In the underside of an aircraft's left wing, a window of 92 mm along the chord by 84 mm along the span, with 6 mm corners, lets a servo be changed; a frame inside has to carry its cover flush with the skin. Measured from the window's middle, the cover is 3.5 mm thick and is held by four countersunk M3 x 8 screws at (±40, ±36), with heads 0.2 mm below the surface. The skin is 1.5 mm thick and gently curved, a rib stands 56 mm outboard, and the servo, 76 x 24 x 48 mm, must pass. Air pulls at the cover with about 10 N at 45 m/s, the screws are undone at every service, and 40 frames a year are wanted.

One face must follow the wing's curve while the ledge stays flat, and 40 a year do not pay for a mould, so I print the frame in resin on its flat back.

Outside it is 110 x 102 mm. That laps the skin by 9 mm all round for glue and stays 5 mm short of the rib. A recess takes the cover; its floor lies 3.5 mm below the skin's outer face, which is 1.85 mm deep in the frame itself. Below it a 6 mm ledge leaves an opening of 80 x 72 mm, which the 76 mm servo passes.

Threads cut in resin would wear, so each corner has a 4 mm hole for a bonded metal insert, in a boss of 5 mm radius. The frame's back lies 9.5 mm below the skin's outer face; less 1.5 mm of skin and 0.15 mm of glue, the print is 7.85 mm thick. That depth is enough: the screws end about 8.3 mm below the skin, inside it, and the 6 mm under the ledge holds a 4 mm insert.

The model, in CadQuery:

```python
"""Left wing cover frame."""

import math
import cadquery as cq

UPPER, LOWER = 1, -1
BOND = 0.15  # glue line between a frame and its skin
SEAM = 0.095  # half the glue line where two half skins meet
BLUNT = 5
SERVO_CASE_X = (-42, 14)
SHORT_ARM = 11
LINK_L = 125
COVER_W, COVER_T, COVER_R, COVER_LEDGE = 92, 3.5, 6, 6  # the flush covers that the servos are changed through
INSERT_D = 4
SEMI_SPAN = 2009
WING_WALL = 1.5
SERVO_RIB_Y = 1284
AILERON_HINGE = (210, 9)
AILERON_HORN = 14


def sin(degrees):
    return math.sin(math.radians(degrees))


def cos(degrees):
    return math.cos(math.radians(degrees))


def steps(first, last, count):
    return [first + (last - first) * k / count for k in range(count + 1)]


def between(x, xs, values):
    """The value at x on the straight line through two stations."""
    return values[0] + (values[1] - values[0]) * (x - xs[0]) / (xs[1] - xs[0])


def solve(function, low, high):
    """Where the function passes zero between low and high."""
    rising = function(high) > function(low)
    for _ in range(40):
        middle = (low + high) / 2
        low, high = (low, middle) if (function(middle) > 0) == rising else (middle, high)
    return middle


def smooth(points):
    return cq.Edge.makeSpline([cq.Vector(*p) for p in points], parameters=list(range(len(points))))


class Panel:
    """A straight-tapered flying surface with a NACA four-digit thickness: x along the chord, y along the span."""

    def __init__(self, span, noses, chords, thickness, camber=0):
        self.span = span
        self.noses = noses
        self.chords = chords
        self.thickness = thickness
        self.camber = camber

    def nose(self, y):
        return between(y, self.span, self.noses)

    def tail(self, y):
        return self.nose(y) + between(y, self.span, self.chords)

    def point(self, y, f, inset=0, face=UPPER):
        """x and height over the chord, at the fraction f squared of the chord, inset from that face."""
        def outside(f):
            u, chord = f * f, self.tail(y) - self.nose(y)
            half = 5 * self.thickness * (0.2969 * f - 0.126 * u - 0.3516 * u ** 2 + 0.2843 * u ** 3 - 0.1036 * u ** 4)
            return self.nose(y) + chord * u, chord * (half + face * self.camber * u * (1 - u) * (2 + 3.375 * (1 - u)))
        (x, z), (x0, z0), (x1, z1) = outside(f), outside(f - 1e-5), outside(f + 1e-5)
        run = math.hypot(x1 - x0, z1 - z0)
        return x + inset * (z1 - z0) / run, z - inset * (x1 - x0) / run

    def fraction(self, x, y, inset=0, face=UPPER):
        return solve(lambda f: self.point(y, f, inset, face)[0] - x, 0, 1.02)

    def height(self, x, y, inset=0, face=UPPER):
        return self.point(y, self.fraction(x, y, inset, face), inset, face)[1]

    def curve(self, y, inset, face=UPPER):
        """One face of the section, from seam to seam."""
        ends = [solve(lambda f: self.point(y, f, inset, face)[1] - SEAM, 0.5, end) for end in (0, 1.02)]
        return smooth([(x, y, z) for x, z in (self.point(y, f, inset, face) for f in steps(*ends, 24))])


WING = Panel((0, SEMI_SPAN), (-235, -143), (665 + BLUNT, 472 + BLUNT), 0.15, 0.03)

AILERON_SERVO = (AILERON_HINGE[0] - LINK_L, AILERON_HINGE[1] - AILERON_HORN + SHORT_ARM)


class Cover:
    """A servo's cover in a half skin that lies on its seam: its middle and length, its frame's lap and depth, and how far it is turned."""

    def __init__(self, panel, face, wall, middle, length, lap=5, depth=8.5, turn=0):
        self.panel = panel
        self.face = face
        self.wall = wall
        self.middle = middle
        self.length = length
        self.lap = lap
        self.depth = depth
        self.turn = turn

    def surface(self, x, y):
        return cq.Vector(x, y, self.panel.height(x, y, 0, self.face))

    @property
    def place(self):
        """It touches the skin at the middle, and z points out."""
        x, y = self.middle
        along, across = (self.surface(x + cos(a), y + sin(a)) - self.surface(x - cos(a), y - sin(a)) for a in (self.turn, self.turn + 90))
        return cq.Location(cq.Plane(self.surface(x, y), along, along.cross(across)))

    def corners(self, inset=0):
        return [(u * (COVER_W / 2 - inset), v * (self.length / 2 - inset)) for u, v in ((-1, -1), (1, -1), (1, 1), (-1, 1))]

    def under(self, inset):
        """All that lies deeper than inset under the skin's face."""
        curves = [self.panel.curve(self.middle[1] + dy, inset, self.face) for dy in (-90, 0, 90)]
        sections = [cq.Wire.assembleEdges([c, cq.Edge.makeLine(c.endPoint(), c.startPoint())]) for c in curves]
        return cq.Solid.makeLoft(sections).moved(self.place.inverse)


WING_COVER = Cover(WING, LOWER, WING_WALL, (AILERON_SERVO[0] + sum(SERVO_CASE_X) / 2 + 3, SERVO_RIB_Y - 56), 84, lap=9, depth=9.5)


def block(width, length, depth, radius=0):
    """An upright block with its top at z = 0."""
    body = cq.Workplane("XY", origin=(0, 0, -depth)).rect(width, length).extrude(depth)
    return body.edges("|Z").fillet(radius) if radius else body


def posts(d, depth, points):
    return cq.Workplane("XY", origin=(0, 0, -depth)).pushPoints(points).circle(d / 2).extrude(depth)


def cover_frame(cover):
    """Bonded behind the skin, round the window; the cover is screwed to four inserts in its ledge."""
    screws = cover.corners(COVER_LEDGE)
    return (
        block(COVER_W + 2 * cover.lap, cover.length + 2 * cover.lap, cover.depth, COVER_R + cover.lap)
        .cut(block(COVER_W - 2 * COVER_LEDGE, cover.length - 2 * COVER_LEDGE, cover.depth))
        .union(posts(2 * (INSERT_D + 1), cover.depth, screws))
        .cut(posts(INSERT_D, cover.depth, screws))
        .intersect(cq.Workplane(obj=cover.under(cover.wall + BOND)))
        .cut(block(COVER_W, cover.length, COVER_T, COVER_R))
    )


result = cover_frame(WING_COVER)
```
